- A robot carries its lithium pack on its chest, and this part shields it. A teacher takes it off to change the pack, using one small screwdriver.
- Datum: the trunk's flat front face; x from its middle, z up from the hip axes, depth measured forward, in mm.
- M2 pillars, 20 long: (±37, 84) and (0, 21).
- The pack is 88 wide and 34 high, centred at z = 53, and its front is at depth 16.5. Two releasable ties, 3.6 wide and 1.1 thick, run up over that front at x = ±28. An 88 × 40 × 1.5 plastic guard is glued inside the cover, centred at z = 56.
- The pack's leads leave downward at the left, near x = −50 to −55, z = 30.
- The hip joints' horn screws, within 7 of (±33, 0), must stay reachable from the front.
- The head turns above z = 97. The trunk is 119 wide.
- Falls on the front are common.
- 1,000 a year.

Three screws are enough to open this cover, one at the hem and two near the top. It is 1 mm aluminium 5052-H32, laser-cut and folded, which suits a shallow shell at this volume.

With 20 mm pillars, the pack's front at 16.5 mm and the guard's 1.5 mm, 2 mm of air remains between pack and guard, and 0.9 mm over the two ties. The flat front is about 93 mm wide, so the 88 mm guard lies wholly on it. Bevels of 40° lead from there to a total width of 120 mm.

The hem comes down to a point at z = 12, which covers the lower pillar, and rises to z = 30 at the edges of the flat. Above the hip axes it is still near z = 25, so the horn screws can be reached with the cover on. The sides end at z = 33, and the leads pass beneath them.

The top is at z = 93, 4 mm under the turning head. The V neck and the 1 mm pulse-shaped slit are for looks; the guard closes the slit from behind.

CAD program (build123d, mm):

```python
"""Chest cover."""

import math
from functools import cache
from build123d import *

SHEET = 1
BEND_R = 1
FOLD = BEND_R + SHEET  # from the outside of a square bend to where the flat begins
RELIEF = 1  # notches where bends end
CORNER_R = 1
M2_CLEAR = 2.2
COVER_HALF, COVER_GAP, SEAM_GAP = 60, 0.5, 0.4
SIDE_SLOT_Z, SIDE_SLOT_L = 62, 26
CHEST_SLOT = (4.25, 4)
CHEST_PILLAR, CHEST_FLAT, CHEST_BEVEL, CHEST_TOP = 20, 47, 40, 93
CHEST_POINT, CHEST_CORNER, CHEST_HEM = 12, 30, 33
CHEST_NECK = (22, 84.5)
CHEST_SCREWS = [(-37, 84), (37, 84), (0, 21)]
PULSE_SLOT, PULSE_SLOT_W = [(-32, 62), (-10, 62), (-5, 71), (5, 53), (10, 62), (32, 62)], 1


def outline(points, radius=0, keep=lambda corner: False):
    """A polygon whose corners are rounded, except those that keep() picks."""
    with BuildSketch() as shape:
        Polygon(*points, align=None)
        if radius:
            fillet([v for v in shape.vertices() if not keep(v)], radius)
    face = shape.face()
    return face if face.normal_at().Z > 0 else -face


def both_sides(half):
    """The points of a right half, followed by their mirror images."""
    return half + [(-x, y) for x, y in reversed(half) if x]


def holes(spots, d=M2_CLEAR):
    with Locations(*spots):
        Circle(d / 2, mode=Mode.SUBTRACT)


def slit(points, width):
    """A narrow cut along a line of points."""
    for a, b in zip(points, points[1:]):
        run = Vector(b) - Vector(a)
        with Locations(Vector(a) + run / 2):
            SlotCenterToCenter(run.length, width, rotation=math.degrees(math.atan2(run.Y, run.X)), mode=Mode.SUBTRACT)


def bend(start, end, outward, angle=90):
    """A bend about the line from start to end, swept right-handed from outward. Gives the outside of the flat that follows."""
    start, run, outward = Vector(start), Vector(end) - Vector(start), Vector(outward)
    with BuildSketch(Plane(start, x_dir=outward, z_dir=outward.cross(run))) as section:
        with Locations((BEND_R, 0)):
            Rectangle(SHEET, run.length, align=(Align.MIN, Align.MIN))
    revolve(section.sketch, Axis(start, run), angle)
    outward = outward.rotate(Axis((0, 0, 0), run), angle)
    return Plane(start + outward * FOLD, x_dir=run, z_dir=-outward)


def setback(angle):
    """From the sharp outer corner of a bend to where the flat begins."""
    return FOLD * math.tan(math.radians(angle / 2))


def cover_wing(flat, bevel, depth, corner, hem, top, slot):
    """The bevel and the slotted side at +x of a cover whose face lies on y = 0 and whose sides run to +y."""
    slant = (COVER_HALF - flat) / math.cos(math.radians(bevel)) - setback(bevel) - setback(90 - bevel)
    side = depth - (COVER_HALF - flat) * math.tan(math.radians(bevel)) - setback(90 - bevel)
    x, rise, tall = flat - setback(bevel), hem - corner, top - hem
    root = top + SEAM_GAP - BEND_R  # level with the start of the roof's bend
    facet = bend((x, FOLD, corner), (x, FOLD, root), (0, -1, 0), bevel)
    with BuildSketch(facet) as shape:
        add(outline([(0, 0), (root - corner, 0), (rise + tall, RELIEF), (rise + tall, slant), (rise, slant)]))
    extrude(shape.sketch, SHEET)
    wall = bend(*(facet.from_local_coords((u, slant, FOLD)) for u in (rise, rise + tall)), -facet.z_dir, 90 - bevel)
    with BuildSketch(wall) as shape:
        add(outline([(0, 0), (tall, 0), (tall, side), (0, side)], 3 * CORNER_R, lambda v: v.Y == 0 or v.X > 0))
        with Locations((SIDE_SLOT_Z - hem, side - slot[0])):
            SlotOverall(SIDE_SLOT_L, slot[1], mode=Mode.SUBTRACT)
    extrude(shape.sketch, SHEET)


def cover_roof(inner, flat, bevel, depth):
    """Plan of the flap that lies over the wing at +x, from its bend outward."""
    root, slope, free = flat - setback(bevel) - RELIEF, math.tan(math.radians(bevel)), FOLD + RELIEF
    return [(inner, FOLD), (root, FOLD), (root, free), (flat + free / slope, free), (COVER_HALF, (COVER_HALF - flat) * slope), (COVER_HALF, depth)]


@cache
def make_chest_cover():
    """Heights are the brief's. The outside of the face lies on y = 0 and +y points back to the trunk, so the cover is turned half round about z when it is fitted, with its face at depth 21."""
    depth, x, z = CHEST_PILLAR + SHEET - COVER_GAP, CHEST_FLAT - setback(CHEST_BEVEL), CHEST_TOP - FOLD
    with BuildPart() as part:
        cover_wing(CHEST_FLAT, CHEST_BEVEL, depth, CHEST_CORNER, CHEST_HEM, CHEST_TOP - SHEET - SEAM_GAP, CHEST_SLOT)
        bend((x - RELIEF, FOLD, z), (CHEST_NECK[0], FOLD, z), (0, -1, 0))
        with BuildSketch(Plane.XY.offset(CHEST_TOP - SHEET)):
            add(outline(cover_roof(CHEST_NECK[0], CHEST_FLAT, CHEST_BEVEL, depth) + [(CHEST_NECK[0], depth)], CORNER_R, lambda v: v.Y < depth / 2))
        extrude(amount=SHEET)
        mirror(about=Plane.YZ)
        with BuildSketch(Plane.XZ.offset(-SHEET)):
            add(outline(both_sides([(0, CHEST_POINT), (x, CHEST_CORNER), (x, z), (CHEST_NECK[0], z), (0, CHEST_NECK[1])]), 2 * CORNER_R, lambda v: abs(v.X) > 1))
            holes([(s * (x - RELIEF / 2), z) for s in (-1, 1)], RELIEF)
            holes(CHEST_SCREWS)
            slit(PULSE_SLOT, PULSE_SLOT_W)
        extrude(amount=SHEET)
    return part.part


result = make_chest_cover()
```
